Four thin silicone-covered heater wires must leave a dark measuring chamber through its 6 mm thick lid without letting light in. The lid has an opening of 50 × 38 mm with 3.2 mm corners. Measured from the opening's centre and the lid's underside, the wires arrive level from the front, 9.5 mm to the left and about 4 mm down. Other parts leave 33 mm of room to either side of the centre, and the moving stage passes 23 mm below the lid. Design the part that shuts the opening from below and leads the wires up into it; 300 are made a year.

Light can fall straight through the opening, so the part is a closed tray hung under it, with one small way in for the wires. I mill it from aluminium 6061-T6, which is opaque at any wall thickness, and anodise it.

The block is 65 × 46 × 12 mm. Its pocket repeats the opening, 50 × 38 mm with 3.2 mm corners, so the wires meet no ledge on the way up. A 2 mm floor closes the bottom, and the whole part stays 11 mm above the stage.

The wires enter through a 5 mm bore in the 4 mm front wall, 9.5 mm left of centre and 4 mm below the top. Black silicone fills the bore round them.

The end walls are 7.5 mm thick, because each takes a 3.4 mm hole for an M3 screw driven up into the lid. About 2 mm of metal stays on both sides of each hole.

CAD program (FreeCAD, mm):

```python
"""Lead trough."""

import FreeCAD as App
import Part
from FreeCAD import Vector

DOWN = Vector(0, 0, -1)
FRONT = Vector(0, -1, 0)
SIDES = (-1, 1)
CLEAR = {2.5: 2.9, 3: 3.4, 4: 4.5, 6: 6.6}

DOOR_X = 69
DECK_Z = 190
WELL_PITCH = 9
READ_X = DOOR_X - 5.5 * WELL_PITCH
OPENING, OPENING_SIZE = Vector(29, 47, DECK_Z), (50, 38)
TROUGH_SIZE = (65, 46)
TROUGH_H = 12
TROUGH_FLOOR = 2
TROUGH_SCREWS = [Vector(s * 28.7, 0, -TROUGH_H) for s in SIDES]
TROUGH_INLET = Vector(READ_X - OPENING.x, -TROUGH_SIZE[1] / 2, -4)  # sealed with black neutral-cure silicone


def drill(part, places, way, d, depth):
    """Drill holes from the given places; way is the way their mouths look."""
    return part.cut([Part.makeCylinder(d / 2, depth, p, way * -1) for p in places])


def slab(w, h, radius, low, high):
    """A centred block with rounded upright edges."""
    box = Part.makeBox(w, h, high - low, Vector(-w / 2, -h / 2, low))
    upright = [e for e in box.Edges if e.BoundBox.ZLength > (high - low) / 2]
    return box.makeFillet(radius, upright)


trough = slab(*TROUGH_SIZE, 4, -TROUGH_H, 0)
trough = trough.cut(slab(*OPENING_SIZE, 3.2, TROUGH_FLOOR - TROUGH_H, 0))
trough = drill(trough, TROUGH_SCREWS, DOWN, CLEAR[3], TROUGH_H)
trough = drill(trough, [TROUGH_INLET], FRONT, 5, 5)

result = trough.removeSplitter()
Part.show(result)
```
